A robot's cast wrist is open at the back for access to two drives. Design the removable shell that closes it and carries on its skin.

Origin: wrist centre; z along the tool, x along the cross joint. In the plane y = 0 the outer skin passes through (x, z): (46, −55), (16, −57), (−22, −57), (−55, −44), (−73, −10), (−71, 26), (−63, 66), (−57, 96). The sections are nearly elliptical, with half widths of 55, 56, 58, 59, 60, 59, 57 and 56, and run across to a front line from (46, 55) to (55, 98).

The casting ends in a flat face at x 28, and along a slanted edge from (28, 40) to (−57, 98). It has M3 threads in the flat face at y ±40, z −24. The slanted edge is given at y 0: for draft it falls evenly toward both sides, by 1.4 mm at y ±55. Where it meets the flat face, a notch 3 to 5 mm wide lifts it to z 42. Drives and cables inside reach x −56.

It meets spray mist and knocks, but no working load. 50 a year.

The skin curves both ways and only 50 are needed, so I print the shell in PA12 powder and paint it. No mould has to follow the shape, and undercuts don't matter.

The outside repeats the given skin. The wall is 3 mm: at the deepest point the inside lies near x −70, about 14 mm behind the cables.

Two bosses, 10 mm in diameter, run from the skin to the flat face at x 28 and stand over the casting's threads. Each has a 5 mm floor under the screw head, a 3.4 mm hole and a 6.5 mm counterbore open to the outside. The screws therefore press solid nylon onto the casting and don't bend the wall. The price is that their heads lie about 70 mm deep, in bores that are hard to clean.

Along the slanted edge I leave a gap of about 1 mm. It takes up the spread of a painted casting and a painted print, and has room for a sealing bead against the mist. The flat face and the ends of the two bosses are bedded on the same sealant, as mist can also enter there and down the screws' bores.

CAD program (CadQuery, mm):

```python
"""Wrist shell."""

from math import copysign, cos, dist, hypot, pi, radians, sin, tan
import cadquery as cq

CLEAR = {3: 3.4, 4: 4.5, 5: 5.5, 6: 6.6, 8: 9, 10: 11}
CAST_WALL = 4.5
DRAFT, LEAN = 2, tan(radians(1.2))  # the skin's draft in degrees, and the slope from which the slanted edge gets its draft
WRIST_ROWS = ((46, 55, 46, -55, 55, 2, 2), (45, 56, 16, -57, 56, 2, 2), (45, 57, -22, -57, 58, 2, 2), (46, 59, -55, -44, 59, 2, 2.1), (47, 62, -73, -10, 60, 2, 2.2),
              (50, 68, -71, 26, 59, 2, 2.1), (53, 80, -63, 66, 57, 2, 2), (55, 98, -57, 96, 56, 2, 2), (55, 117, -55, 117, 55, 2, 2))
COVER_GAP = 0.6
COVER_FLOOR = 5
COVER_BORE = 6.5
COVER_BOSS = 11
WRIST_CUT = ((28, 40), (-57, 98))  # the casting's slanted edge at y = 0, in x and z
WRIST_SCREWS = ((-40, -24), (40, -24))
WRIST_NOTCH = 2


def barrels(d, z0, z1):
    """A cylinder at each screw, from z0 to z1 below the flat face."""
    return cq.Workplane(plane).workplane(offset=z0).pushPoints(spots).circle(d / 2).extrude(z1 - z0)


def running(steps):
    """The distance from the start to each mark, given the steps between the marks."""
    marks = [0]
    for step in steps:
        marks.append(marks[-1] + step)
    return marks


def last_mark(marks, s):
    """The index of the last mark that is not beyond s."""
    return sum(mark <= s for mark in marks) - 1


def even(rows, count, span):
    """Rows at even steps on smooth curves through the given ones; span gives the distance between two rows."""
    steps = [span(a, b) for a, b in zip(rows, rows[1:])]
    rates = [[(v - u) / h for u, v in zip(a, b)] for a, b, h in zip(rows, rows[1:], steps)]
    slopes = [rates[0], *([2 * p * q / (p + q) if p * q > 0 else 0 for p, q in zip(a, b)] for a, b in zip(rates, rates[1:])), rates[-1]]
    marks, out = running(steps), []
    for i in range(count):
        s = marks[-1] * i / (count - 1)
        k = min(last_mark(marks, s), len(steps) - 1)
        t, h = (s - marks[k]) / steps[k], steps[k]
        out.append([(1 + 2 * t) * (1 - t) ** 2 * a + t * (1 - t) ** 2 * h * p + t * t * (3 - 2 * t) * b + t * t * (t - 1) * h * q
                    for a, b, p, q in zip(rows[k], rows[k + 1], slopes[k], slopes[k + 1])])
    return out


def faired(rows, passes):
    for _ in range(passes):
        rows = [rows[0], *([(u + 2 * v + w) / 4 for u, v, w in zip(*three)] for three in zip(rows, rows[1:], rows[2:])), rows[-1]]
    return rows


def hoop(row, before, after):
    """One section of the wrist's skin, between its neighbours. Both halves lean in from the parting, square to the skin, for draft."""
    xa, za, xb, zb, half, full_a, full_b, widest = row
    length, lean = hypot(xb - xa, zb - za), tan(radians(DRAFT))
    along, fine = cq.Vector((xb - xa) / length, 0, (zb - za) / length), []
    runs = [cq.Vector(after[k] - before[k], 0, after[k + 1] - before[k + 1]) for k in (0, 2)]
    across = cq.Vector(0, 0, 0) if row in (before, after) else along.cross(cq.Vector(0, 1, 0))
    across = across * copysign(1, across.dot(runs[0] + runs[1]))
    slants = [across * (way * lean * along.dot(run.normalized())) for way, run in zip((-1, 1), runs)]
    for k in range(241):
        t = k * pi / 240
        full, reach = (full_a, -widest) if k < 120 else (full_b, length - widest)
        rise, out = sin(t) ** (2 / full) * half if 0 < k < 240 else 0, abs(cos(t)) ** (2 / full)
        fine.append(along * (widest + (reach - copysign(min(lean * rise, abs(reach) / 3), reach)) * out) + slants[k > 120] * (rise * out) + cq.Vector(xa, rise, za))
    run = running((b - a).Length for a, b in zip(fine, fine[1:]))
    places = [(last_mark(run, run[-1] * k / 12), run[-1] * k / 12) for k in range(1, 12)]
    points = [fine[0], *(fine[i] + (fine[i + 1] - fine[i]) * ((s - run[i]) / (run[i + 1] - run[i])) for i, s in places), fine[-1]]
    return cq.Wire.assembleEdges([
        cq.Edge.makeSpline([cq.Vector(p.x, side * p.y, p.z) for p in points],
                           tangents=[(along * lean + (slant + cq.Vector(0, side, 0)) * way) * (run[-1] / 12) for way, slant in zip((1, -1), slants)],
                           parameters=list(range(13)), scale=False) for side in (1, -1)])


def inside(before, row, after, wall):
    """The row that lies one wall inside a row of the skin."""
    ends = []
    for k, sign in ((0, 1), (2, -1)):
        dx, dz = after[k] - before[k], after[k + 1] - before[k + 1]
        ends.append((dx, dz, sign * wall / hypot(dx, dz)))
    turning = copysign(1, (row[2] - row[0]) * (ends[0][1] + ends[1][1]) - (row[3] - row[1]) * (ends[0][0] + ends[1][0]))
    a, b = [(row[k] + turning * f * dz, row[k + 1] - turning * f * dx) for k, (dx, dz, f) in zip((0, 2), ends)]
    share = row[7] / dist(row[:2], row[2:4])
    step = abs(((1 - share) * ends[0][1] + share * ends[1][1]) * (row[2] - row[0]) - ((1 - share) * ends[0][0] + share * ends[1][0]) * (row[3] - row[1])) / dist(row[:2], row[2:4])
    return (*a, *b, row[4] - wall * hypot(1, (after[4] - before[4]) / step), row[5], row[6], share * dist(a, b) + (2 * share - 1) * wall)


def flowing(rows, wall=0.0):
    """The wrist's outer body, lofted through its rows; with wall, the room inside it."""
    rows = [(*r, dist(r[:2], r[2:4]) / 2) for r in rows]
    rows = faired(even(rows, 76, lambda a, b: hypot(max(dist(a[:2], b[:2]), dist(a[2:4], b[2:4])), b[4] - a[4])), 4)
    if wall:
        rows = faired([inside(*three, wall) for three in zip(rows, rows[1:], rows[2:])], 1)
    rows = even(rows, 26, lambda a, b: 1)
    hoops = [hoop(*three) for three in zip(rows, rows[:1] + rows, rows[1:] + rows[-1:])]
    return cq.Workplane(obj=cq.Solid.makeLoft(hoops))


def wrist_edge(x, y):
    """The height of the casting's slanted edge, which falls toward both sides for draft."""
    (x0, z0), (x1, z1) = WRIST_CUT
    return z0 + (z1 - z0) * (x - x0) / (x1 - x0) - 1.2 * LEAN * abs(y)


def wrist_window(gap=0.0):
    """The room that the casting leaves for the shell, with the notch beside the flat face, less a gap along the slanted edge."""
    x0, z0 = WRIST_CUT[0]
    rings = [[(x0, y, -90), (x0, y, wrist_edge(x0, y) - gap), (-100, y, wrist_edge(-100, y) - gap), (-100, y, -90)] for y in (-80, 0, 80)]
    notch = cq.Workplane("XY").box(x0 + 20, 160, z0 + WRIST_NOTCH - gap, centered=(False, True, False)).translate((-20, 0, 0))
    return cq.Workplane(obj=cq.Solid.makeLoft([cq.Wire.makePolygon(ring, close=True) for ring in rings], True)).union(notch)


plane = cq.Plane(origin=(WRIST_CUT[0][0], 0, 0), xDir=(0, 0, 1), normal=(-1, 0, 0))
spots = [(z, y) for y, z in WRIST_SCREWS]

room = flowing(WRIST_ROWS, CAST_WALL - 1.5).cut(barrels(COVER_BOSS - 1, -10, 150))
result = (
    flowing(WRIST_ROWS)
    .cut(room)
    .intersect(wrist_window(2 * COVER_GAP))
    .cut(barrels(COVER_BORE, COVER_FLOOR, 150))
    .cut(barrels(CLEAR[3], -1, COVER_FLOOR))
)
```
